Each pole of a hand-operated breaker needs a strut between the handle's crank and the switching lever. 600,000 a year.

Sideways positions are from the pole's middle plane.
- Crank: a 1.5 mm hole, open to the left, from 4.8 left to 1.9 right.
- Lever: a slot 1.55 wide, from 2.4 left to 3.4 right. The strut's end slides along it when the breaker trips.
- The two axes are parallel, 11.2 mm apart with the breaker off.
- On a trip the sliding end must also push a flag, which stands from 3.6 to 4.95 right.
- A latch turns on the lever's left, with a rim out to 5.2 left; the housing's wall is 7.25 left. Until a trip, the latch's nose, from 2.6 to 4.2 left, keeps the strut's end from sliding, so the strut must be straight there.
- Push along the strut: 50 N, from a 50 N shove on the handle's 12 mm arm, over a 4 mm crank and three poles.

Two parallel pivots joined round an obstacle make a U of wire. It needs no joints or separate pins, and a bending machine makes it in one go.

The wire is 1.4 mm, a running fit in hole and slot. The web runs 6.5 left of the middle, in the gap between latch and wall; it clears the wall by only 0.05. The short leg ends 1.4 right, inside the crank's hole. The long one goes right through the lever to 4.8, far enough to push the flag.

The web stands 4.1 mm off the lever's edge, so the push bends the leg there: 50 × 4.1 / 0.269 mm³ = 760 MPa. Soft wire would yield, so this is stainless 304 drawn spring hard. The bends have an inside radius of 1.4, one wire diameter.

The model, in CadQuery:

```python
"""Link."""

from math import cos, dist, radians, sin
import cadquery as cq

AXLE = (-59.5, 0)
PIVOT = (-44, -12.5)
CRANK_R, CRANK_OFF = 4, 15  # when on, crank and link stand 20 degrees past their straight line
FOOT_R, FOOT_ON = 8.6, 184
THROW = 24  # lever, open to closed
LINK_D, LINK_BEND, LINK_X = 1.4, 2.1, -6.5
LINK_ENDS = (1.4, 4.8)  # in the handle's crank; through the lever to the flag


def polar(r, angle, about=(0, 0)):
    return about[0] + r * cos(radians(angle)), about[1] + r * sin(radians(angle))


CRANK = polar(CRANK_R, CRANK_OFF, AXLE)
FOOT = polar(FOOT_R, FOOT_ON - THROW, PIVOT)
LINK_L = dist(CRANK, FOOT)

wire = (
    cq.Workplane("XY")
    .moveTo(LINK_ENDS[0], 0)
    .lineTo(LINK_X + LINK_BEND, 0)
    .tangentArcPoint((LINK_X, LINK_BEND), relative=False)
    .lineTo(LINK_X, LINK_L - LINK_BEND)
    .tangentArcPoint((LINK_X + LINK_BEND, LINK_L), relative=False)
    .lineTo(LINK_ENDS[1], LINK_L)
)
link = cq.Workplane("YZ", origin=(LINK_ENDS[0], 0, 0)).circle(LINK_D / 2).sweep(wire)

result = link
```
